- Passes through a diving bell's hatch and turns the dog that holds it shut. Worked by hand inside, by a 32 mm spanner outside.
- Heights are from the hatch's sealing face, positive outward.
- It turns in a stainless post bored 28 mm, from −99.2 to +94; the post's outer end can take thrust.
- The dog lies from −120.85 to −101.8 and has a hexagonal hole, 24.2 mm across flats. A 2.6 mm spring washer separates it from the post. The dog goes on last, from inside.
- Outside: seawater at up to 9.2 MPa. Inside: cabin air. No leakage allowed.
- Worst load: 1 bar too much in the cabin pulls the dog inward with 9.8 kN, 36 mm off the axis.
- Turns 120°, a few times per dive.
- Four a year.

The spindle must turn freely in stainless steel after long soaking, so I turn it from phosphor bronze, which does not seize on the post.

The shaft is 27.9 mm in the 28 mm bore. Two grooves at +70 and +80 take 2.5 mm O-rings, squeezed 20%. A 36 mm head rests on the post's outer end and takes thrust from both sea and dog. Its flats suit the 32 mm spanner.

The inner hexagon is 23.95 mm across flats. Its corners measure 27.7 mm, so the whole spindle slides in from outside. An M8 thread, 18 mm deep, holds the dog on with a washer.

The overpressure bends the hexagon with 9.8 kN × 36 mm = 353 N m. On about 1,420 mm³ that is 249 MPa, and the pull adds 22 MPa. The bar must therefore be hard-drawn.

The part in CadQuery (millimetres):

```python
"""Dog spindle."""

import math
import cadquery as cq

T19 = 19.05
T102 = 101.6
PITCH = {3: 0.5, 4: 0.7, 5: 0.8, 6: 1, 8: 1.25, 10: 1.5, 12: 1.75, 16: 2, 20: 2.5, 22: 1.5, 24: 3, 25: 1.5, 35: 1.5, 36: 1.5, 50: 1.5}  # ISO 261
PLAY = 0.05  # of a running or sliding fit, off the shaft
LEAD_IN = 0.5
FACED = 0.4  # ground off a sealing face once its welds are done
GROOVE = {2.5: (3.15, 2), 1.5: (2, 1.2)}  # O-ring cord: width, depth

SEAT_RING_T = T102 - FACED
DOG_T = T19
DOG_BORE, DOG_HEX, DOG_HEAD, DOG_POST_UP, DOG_SEALS = 28, 24, (32, 14), 94, (70, 80)
DOG_GAP = 0.6


def hex_end(low, high, flats):
    """Waste around six flats milled on a shaft's end."""
    corners = (flats - PLAY) / math.cos(math.radians(30))
    return cq.Workplane("XY", origin=(0, 0, low)).circle(flats).polygon(6, corners).extrude(high - low)


def groove(r, z, bore, cord=2.5):
    """Corners of an O-ring groove centred at z, with z rising, on a radius r that runs in that bore."""
    width, depth = GROOVE[cord]
    return [(r, z - width / 2), (bore / 2 - depth, z - width / 2), (bore / 2 - depth, z + width / 2), (r, z + width / 2)]


def low_end(r, z, size=LEAD_IN):
    return [(r - size, z), (r, z + size)]


def high_end(r, z, size=LEAD_IN):
    return [(r, z - size), (r - size, z)]


def drilled(z, d, depth):
    return cq.Workplane("XY", origin=(0, 0, z)).circle(d / 2).extrude(depth)


def tap_drill(m):
    return math.floor((m - PITCH[m]) * 10 + 0.51) / 10


def tapped(z, m, depth):
    """Blind thread up from z, drilled two pitches deeper."""
    return drilled(z, m, depth).union(drilled(z, tap_drill(m), depth + 2 * PITCH[m]))


DOG_TOP = -SEAT_RING_T - DOG_GAP
DOG_HEAD_R = 18
DOG_SPINDLE_R = DOG_BORE / 2 - PLAY
DOG_SPINDLE = [(0, DOG_TOP - DOG_T), *low_end(DOG_SPINDLE_R, DOG_TOP - DOG_T, 1), *[p for z in DOG_SEALS for p in groove(DOG_SPINDLE_R, z, DOG_BORE)], (DOG_SPINDLE_R, DOG_POST_UP),
               *low_end(DOG_HEAD_R, DOG_POST_UP), *high_end(DOG_HEAD_R, DOG_POST_UP + DOG_HEAD[1], 1), (0, DOG_POST_UP + DOG_HEAD[1])]

result = (
    cq.Workplane("XZ")
    .polyline(DOG_SPINDLE)
    .close()
    .revolve(360, (0, 0), (0, 1))
    .cut(hex_end(DOG_TOP - DOG_T, DOG_TOP + 1, DOG_HEX))
    .cut(hex_end(DOG_POST_UP, DOG_POST_UP + DOG_HEAD[1], DOG_HEAD[0]))
    .cut(tapped(DOG_TOP - DOG_T, 8, 18))
)
```
